- Closes the underside of a robot arm's foot, over its wiring and earth screw.
- Datum: the foot's axis and the bench plane it stands on. Nothing may touch the bench.
- Foot: round recess, 100.6 mm across and 2.5 mm deep, with four M2.5 threads on an 82 mm circle at 65°, 155°, 245° and 335°.
- Gasket: a foam ring, 92.8 to 99.2 mm in diameter, stands 0.3 mm proud of the recess floor and must be pressed level with it.
- Carries no load but the gasket's push. The foot's own rim carries the arm.
- Indoor bench, occasional splashes. Removed for service.
- One for each arm, 2,000 a year.

This is a flat disc with four holes, so it is laser cut from 5052 sheet, which needs no die and resists damp.

At 100 mm across it has 0.3 mm of play all round in the recess and still covers the gasket's outer edge by 0.4 mm. At 2 mm thick it stays 0.5 mm above the bench.

The screw heads must not stand out below, so the 2.9 mm holes are countersunk to 5.6 mm. The cone is 1.35 mm deep, which leaves 0.65 mm of straight hole under it. In 1 mm sheet the cone would break through. The holes are drilled and countersunk after the laser.

The model, in CadQuery:

```python
"""Foot cover. Closes the foot from below. z = 0 is its underside, 0.5 mm above the bench."""

import cadquery as cq

CLEAR = {2: 2.4, 2.5: 2.9, 3: 3.4, 4: 4.5, 6: 6.6}
SUNK_HEAD = 2.24  # ISO 10642, in diameters
COVER_D = 100
COVER_THICK = 2
COVER_CIRCLE = 82

cover = (
    cq.Workplane("XY")
    .circle(COVER_D / 2)
    .extrude(COVER_THICK)
    # Seen from below, angles run the other way
    .faces("<Z")
    .workplane(origin=(0, 0, 0))
    .polarArray(COVER_CIRCLE / 2, -65, 360, 4)
    .cskHole(CLEAR[2.5], SUNK_HEAD * 2.5, 90)
)

result = cover
```
